Fourteen magnets spin round the stator of a small outrunner motor, and something has to hold them and close their magnetic circuit.

Heights are from the mounting face. The magnets are arcs 5.3 mm wide and 7 mm high, from 6 to 13 mm, with their outer faces on a 30.56 mm circle. They put 1.2 T across the air gap over a pole 5.06 mm wide. Above is an aluminium bell with a 33.4 mm rim whose underside is at 14.5 mm; its 30.56 mm spigot reaches 3 mm down from there, the last 1.5 mm as fingers between the magnets. The motor's leads pass below, up to 3.2 mm.

Top speed is 21,500 rpm. Leave somewhere for balancing putty below the magnets. Outdoor use; 80,000 a year.

The ring must be magnetic, so it is mild steel, turned and bored from tube in one chucking to keep the two faces concentric, then blackened. Blackening alone hardly stops rust outdoors, so the outside is wiped with oil once the rotor is glued and balanced, and again after wet flights.

Each magnet's flux splits and half goes each way round. With a 1.4 mm wall and 9.5 mm height the steel carries 1.2 × (5.06 / 2) × 7 / (1.4 × 9.5) = 1.6 T, which mild steel still takes well. A 1 mm wall would need 2.2 T and saturate.

The outside is 33.4 mm, flush with the bell's rim. The bore is 30.6 mm, which leaves a thin glue gap round magnets and spigot. The ring runs from 5 to 14.5 mm: it butts against the rim, clears the leads by 1.8 mm, and leaves a 1 mm lip under the magnets for putty. Both bore edges have a 0.3 mm chamfer to lead the spigot and magnets in.

Spin is no problem: at 36 m/s the ring's own hoop stress is about 10 MPa.

The part in CadQuery (millimetres):

```python
"""Flux ring."""

import cadquery as cq

MOTOR_D = 33.4
RING_WALL = 1.4
RING_BORE, RING_Z, BELL_Z = MOTOR_D - 2 * RING_WALL, 5, 14.5
LEAD_IN = 0.3


def make_flux_ring():
    return (
        cq.Workplane("XY", origin=(0, 0, RING_Z))
        .circle(MOTOR_D / 2)
        .circle(RING_BORE / 2)
        .extrude(BELL_Z - RING_Z)
        .edges("%CIRCLE")
        .edges(cq.selectors.RadiusNthSelector(0))
        .chamfer(LEAD_IN)
    )


result = make_flux_ring()
```
